A robot's wrist turns its gripper through 90° and back, once every 8 s in three-shift work. This pin is the axis.

Measured from the wrist's middle plane:

- Fixed side: two sintered bronze bushes, bore 10 mm, 15 mm long, with outer ends at ±24 mm.
- Turning side: a fork with two aluminium cheeks, each from 24.2 to 34.5 mm, with 10 mm bores.
- Load: about 1,000 N across the pin, from the air cylinder and a 5 kg load lifted at 3 g.
- The pin must stay in place under vibration, yet come out with hand tools when the bushes are changed.
- It works above open moulds, so nothing may drip from it.

300 are needed a year.

Each side carries 500 N. From the middle of a cheek to the middle of its bush is 12.9 mm, so bending reaches 500·12.9/97 = 66 N/mm², low for 42CrMo4. The bush sees 500/(10·15) = 3.3 N/mm².

Wear decides the finish, not strength. The pin is turned, hardened and ground, so it runs smoothly in the bronze. Nothing keys it to the fork, so the aluminium bores must be checked for wear too. Sintered bushes hold their own oil, so no grease hangs over the mould.

It is ground to 9.96 mm, which leaves 0.04 mm in a 10 mm bore, and it slides out by hand. A retaining clip sits in an 8 mm groove at each end. The grooves' inner edges are 69.2 mm apart, 0.2 mm more than the fork, and they lie outside it, where there is no bending. The pin is 75.3 mm long, with 0.5 mm chamfers for entry.

CAD program (CadQuery, mm):

```python
"""Pivot pin."""

import cadquery as cq

PIVOT_D = 10
FORK_Y = (24.2, 34.5)

PIVOT_GRIP, PIVOT_GROOVE = 2 * FORK_Y[1] + 0.2, (8, 1.05)
d = PIVOT_D
between = PIVOT_GRIP
groove = PIVOT_GROOVE

(root, wide), r = groove, d / 2 - 0.02
end = [
    (r, between / 2),
    (root / 2, between / 2),
    (root / 2, between / 2 + wide),
    (r, between / 2 + wide),
    (r, between / 2 + wide + 1.5),
    (r - 0.5, between / 2 + wide + 2),
    (0, between / 2 + wide + 2),
]
pin = (
    cq.Workplane("XZ")
    .polyline([(radius, -z) for radius, z in end[::-1]] + end)
    .close()
    .revolve(360, (0, 0, 0), (0, 1, 0))
)

result = pin
```
